Houses the 230 V parts on top of a pump motor. Datum: centre of its underside; mm, x right, y back, z up.

- Motor pad 76 square, centred at y −20: M5 at x ±30, y −50 and 10. Terminals and earth screws lie inside a 44 square.
- Motor's end shield and fan cowl, 172 across, lie under the back from y 44; their top is 9 below the datum.
- Right wall: switch cut-out 22 × 28.5 at y −41, z 41; breaker button at y −6, z 36, with M3 screws 17 above and below; C14 inlet, cut-out 27.5 × 20, at y 52, z 39, with M3 screws 20 to each side.
- Front wall: M16 plug at x 3, z 44.
- Inside: two capacitors, 45 × 94 and 36 × 70, with M8 end studs, removable upwards; hands need room in front.
- Earth wire leaves downwards at x −50, y −62, through a grommet for a 12 hole in a 1.5 wall. Cable clips at (54, 19) and (−40, −36).
- Lid: 156 × 188, tapping screws 3.5 at x ±70.5, y ±86.5.
- Flame-retardant; 3,000 a year.

PC-ABS V0 is flame-retardant and insulating, and one moulding can carry every opening and mount. Walls are 2.5 mm with 1° draft. Two slides form the holes in the right and front walls.

The box is 68 mm high, so the larger capacitor, centred at 36 mm, stays 9.5 mm below the rim. Both capacitors hang on one bracket at the back, which tapers from 2.7 mm thick at the floor to 1.9 mm at its top. Its slots are open at the top, so a capacitor lifts out once its nut is slack. Their tags point forward, towards the free space.

The floor has a 44 mm square window for the terminals. Round the earth wire's hole it is thinned to 1.5 mm to suit the grommet. Two bosses, 10.5 mm high, take the clip screws.

The rim flares to 156 × 188 mm, which puts the four lid-screw bosses outside the walls and leaves the inside clear.

The part in CadQuery (millimetres):

```python
"""Switch box."""

import math

import cadquery as cq

MOULD_DRAFT = 1
WALL = 2.5
BLEND = WALL / 2
BOND = (-50, 246)  # earth bond of the pump's body; y counts from the pump's datum, and only x is used here
BOX_SIZE = (136, 168)
BOX_H = 68
BOX_RIM = (156, 188)
BOX_BOSS_H = 15
BOX_SCREWS, PILOT_RS = [(x, y) for x in (-70.5, 70.5) for y in (-86.5, 86.5)], (1.3, 1.45)
TERMINAL_Y, TERMINAL_WINDOW = -20, 44
BASE_SCREWS = [(x, TERMINAL_Y + y) for x in (-30, 30) for y in (-30, 30)]
SWITCH_AT, RESET_AT, MAINS_AT, BLANK_AT = (-41, 41), (-6, 36), (52, 39), (3, 44)
RESET_SCREWS, MAINS_SCREWS = [(RESET_AT[0], RESET_AT[1] + k) for k in (-17, 17)], [(MAINS_AT[0] + k, MAINS_AT[1]) for k in (-20, 20)]
RUN_CAPACITOR, START_CAPACITOR = (-40, 45, 94), (7, 36, 70)  # x, diameter, length
BRACKET_XS, BRACKET_Y, BRACKET_T, CAPACITOR_Z = (-67, 27), 66, 2.8, 36  # both stand at the back, which leaves the front to the wires
GROMMET, GROMMET_HOLE, GROMMET_SEAT, GROMMET_PANEL = (BOND[0], -62), 12, 18, 1.5  # the hole passes the bond's lug
CLIP_BOSS_D = 7
CLIP_BOSS_H = 10.5
CLIP_BOSSES = [(54, 19), (GROMMET[0] + 10, -36)]


def holes(places, d, depth):
    """Holes into the box's floor."""
    return cq.Workplane("XY", origin=(0, 0, WALL)).pushPoints(places).circle(d / 2).extrude(-depth)


def turned(*profile):
    """A solid of revolution about z through the points (r, z)."""
    return cq.Workplane("XZ").polyline(profile).close().revolve(360, (0, 0, 0), (0, 1, 0))


def tapered(z, at, size, r, depth, draft):
    """A rounded block with draft, which narrows downwards from z."""
    section = cq.Sketch().rect(*size).vertices().fillet(r)
    return (
        cq.Workplane("XY")
        .placeSketch(section)
        .extrude(depth, taper=draft)
        .mirror("XY")
        .translate((at[0], at[1], z))
    )


def placed(part, z, places):
    """Copies of a part at the places on the level z."""
    shape = part.val()
    return cq.Workplane("XY", origin=(0, 0, z)).pushPoints(places).eachpoint(lambda loc: shape.moved(loc), True)


BOX_LEAN = math.tan(math.radians(MOULD_DRAFT))
BOX_RIGHT = cq.Plane(origin=(BOX_SIZE[0] / 2 - BOX_H * BOX_LEAN, 0, 0), xDir=(0, 1, 0), normal=(1, 0, -BOX_LEAN))
BOX_FRONT = cq.Plane(origin=(0, BOX_H * BOX_LEAN - BOX_SIZE[1] / 2, 0), xDir=(1, 0, 0), normal=(0, -1, -BOX_LEAN))


def box_body(wall=0):
    """The switch box's outside, or with wall the room in it; the floor rises over the motor's end shield."""
    body = tapered(BOX_H, (0, 0), (BOX_SIZE[0] - 2 * wall, BOX_SIZE[1] - 2 * wall), 6.5 - wall, BOX_H - wall, MOULD_DRAFT)
    rise = (
        cq.Workplane("YZ")
        .polyline([(36, wall), (BOX_SIZE[1] / 2, wall), (BOX_SIZE[1] / 2, wall + 11)])
        .close()
        .extrude(BOX_SIZE[0], both=True)
    )
    return body.cut(rise)


def slid(outlines, direction):
    """The outlines carried through the wall along a slide's direction."""
    travel = cq.Vector(*direction) * (WALL + 0.1)
    return cq.Workplane("XY").newObject([cq.Solid.extrudeLinear(wire, [], travel) for wire in outlines])


def box_openings():
    """What the right and the front slide form."""
    right = (
        cq.Workplane(BOX_RIGHT).center(*SWITCH_AT).rect(22, 28.5).vals()
        + cq.Workplane(BOX_RIGHT).center(*MAINS_AT).rect(27.5 - 4, 20 - 4).offset2D(2).vals()
        + cq.Workplane(BOX_RIGHT).center(*RESET_AT).circle(5).vals()
        + cq.Workplane(BOX_RIGHT).pushPoints(RESET_SCREWS + MAINS_SCREWS).circle(1.7).vals()
    )
    ahead = cq.Workplane(BOX_FRONT).center(*BLANK_AT).circle(8.25).vals()
    return slid(right, (-1, 0, 0)), slid(ahead, (0, 1, 0))


def box_boss():
    """A screw boss that hangs from the box's rim, with a blend at its root."""
    return (
        turned((0, -BOX_BOSS_H), (4.2, -BOX_BOSS_H), (4.6, -3), (6, -3), (6, -1), (0, -1))
        .edges("%CIRCLE")
        .edges(cq.selectors.RadiusNthSelector(1))
        .fillet(BLEND)
    )


def clip_boss():
    """A screw boss on the box's floor for a P-clip."""
    r = CLIP_BOSS_D / 2
    return (
        turned((0, -1), (6, -1), (6, 0), (r + CLIP_BOSS_H * BOX_LEAN, 0), (r, CLIP_BOSS_H), (0, CLIP_BOSS_H))
        .edges("%CIRCLE")
        .edges(cq.selectors.RadiusNthSelector(1))
        .fillet(BLEND / 2)
        .cut(cq.Workplane(obj=cq.Solid.makeCone(*PILOT_RS, CLIP_BOSS_H)))
    )


def bracket():
    """The capacitors' bracket, with a slot for each stud."""
    plate = (
        cq.Workplane("XY", origin=(BRACKET_XS[0], BRACKET_Y, WALL))
        .rect(BRACKET_XS[1] - BRACKET_XS[0], BRACKET_T, centered=False)
        .extrude(CAPACITOR_Z + 8, taper=0.6)
        .intersect(box_body(WALL / 2))
    )
    for x in (RUN_CAPACITOR[0], START_CAPACITOR[0]):
        plate = plate.cut(
            cq.Workplane("XZ", origin=(x, BRACKET_Y - 1, CAPACITOR_Z))
            .polyline([(-4.2, -4), (4.2, -4), (4.7, 12), (-4.7, 12)])
            .close()
            .extrude(-5)
        )
    return plate


def inside_corner(edge):
    """Whether this is a hollow edge of the box that is longer than two walls are thick."""
    p = edge.Center()
    on_floor = abs(p.z - WALL - max(0, p.y - 36) * 11 / 48) < 0.02
    under_rim = abs(p.z - (BOX_H - 3)) < 0.02 and abs(p.x) < BOX_SIZE[0] / 2 + 2 and abs(p.y) < BOX_SIZE[1] / 2 + 2
    beside_pad = 10 < p.z < 60 and (
        (66 < p.x < 68.5 and -65.5 < p.y < -63) or (55 < p.x < 57.5 and -84.5 < p.y < -82.5)
    )
    beside_bracket = 15 < p.z < 45 and -66 < p.x < -64 and BRACKET_Y - 1 < p.y < BRACKET_Y + BRACKET_T + 1
    return edge.Length() > 2 * WALL and (on_floor or under_rim or beside_pad or beside_bracket)


box = (
    box_body()
    .union(tapered(BOX_H, (0, 0), BOX_RIM, 6, 3, 3))
    .union(tapered(BOX_H - 3, (BOX_SIZE[0] / 2 - 5.8, 9.8 - BOX_SIZE[1] / 2), (14, 22), 3.5, BOX_H - 3, MOULD_DRAFT))  # the corner pad runs up to the rim
    .cut(box_body(WALL))
    .union(bracket())
)
box = box.edges().filter(inside_corner).fillet(BLEND)
box = box.union(placed(box_boss(), BOX_H, BOX_SCREWS))
for openings in box_openings():
    box = box.cut(openings)
box = (
    box.cut(tapered(WALL, (0, TERMINAL_Y), (TERMINAL_WINDOW, TERMINAL_WINDOW), 3, WALL, 3))
    .cut(holes(BASE_SCREWS, 5.5, WALL))
    .cut(holes([GROMMET], GROMMET_HOLE, WALL))
    .cut(holes([GROMMET], GROMMET_SEAT, WALL - GROMMET_PANEL))  # thins the floor to the grommet's groove
    .union(placed(clip_boss(), WALL, CLIP_BOSSES))
)
pilot = cq.Workplane(obj=cq.Solid.makeCone(*PILOT_RS, BOX_BOSS_H - 2))
box = box.cut(placed(pilot, BOX_H - (BOX_BOSS_H - 2), BOX_SCREWS))

result = box
```
